At each corner of a cart's deck, an end guard and a side rail are screwed down through a lid only 1.2 mm thick. Design what the screws grip below it.

The origin is the corner where the frame rail's outer side (x = 0) meets a rib (y = 0). Both are mild steel and run down from the lid. M5 x 12 screws come through 4 mm feet at (39, 41) and (39, 73) for the guard, and at (46, 12) and (78, 12) for the side rail. The skirt's inner faces are at x = 91.8 and y = 81.8, joined by a 22.8 mm radius.

A sliding box can push 250 N against either rail, 127 mm above the lid, all of it near one foot. Feet are 47 mm across. The underside can't be reached with a spanner once the deck is finished. We need 1200 a year.

The push makes 250 x 127 = 32 N m at one foot. The far screw, 39.5 mm from the foot's tilting edge, then pulls with about 800 N. A 1.2 mm lid holds barely one and a half M5 threads, and loose nuts can't be reached. I weld in one tapped plate for all four screws.

It is 5 mm S235, laser cut. That gives a thread length of one screw diameter, and the 12 mm screws pass right through it. Across the guard's inner hole about 69 mm of width remains, so the moment gives 32 000/288 = 110 MPa, under half of yield.

Two straight edges lie against rail and rib for welding, so the load goes into the frame and not into the lid. The outline reaches 87 x 80 mm, and its slanted outer edge keeps clear of the skirt's rounded corner. The threads are cut after welding, which keeps heat and scatter out of them.

The part in CadQuery (millimetres):

```python
"""Corner plate."""

import cadquery as cq

SIDES = (-1, 1)
POST_X = 166
BAR = 20
RIB_T = 2
RIB_YS = (-265, 0, 265)
GUARD_SPAN = 430
SIDE_RAIL_X = 238
GUARD_Y = 323
SIDE_RAIL_SPAN = 556
FOOT_SCREW = 16
CORNER_T = 5
CORNER_SCREWS = [(GUARD_SPAN / 2, GUARD_Y + s * FOOT_SCREW) for s in SIDES] + [(SIDE_RAIL_X + s * FOOT_SCREW, SIDE_RAIL_SPAN / 2) for s in SIDES]
CORNER_AT = (POST_X + BAR / 2, RIB_YS[2] + RIB_T / 2)
CORNER_OUTLINE = [(0, 0), (87, 0), (87, 22), (48, 80), (28, 80), (0, 52)]

result = (
    cq.Workplane("XY")
    .polyline(CORNER_OUTLINE)
    .close()
    .extrude(CORNER_T)
    .edges("|Z")
    .fillet(3)
    .faces(">Z")
    .workplane(origin=(0, 0, 0))
    .pushPoints([(x - CORNER_AT[0], y - CORNER_AT[1]) for x, y in CORNER_SCREWS])
    .hole(5)  # M5
)
```
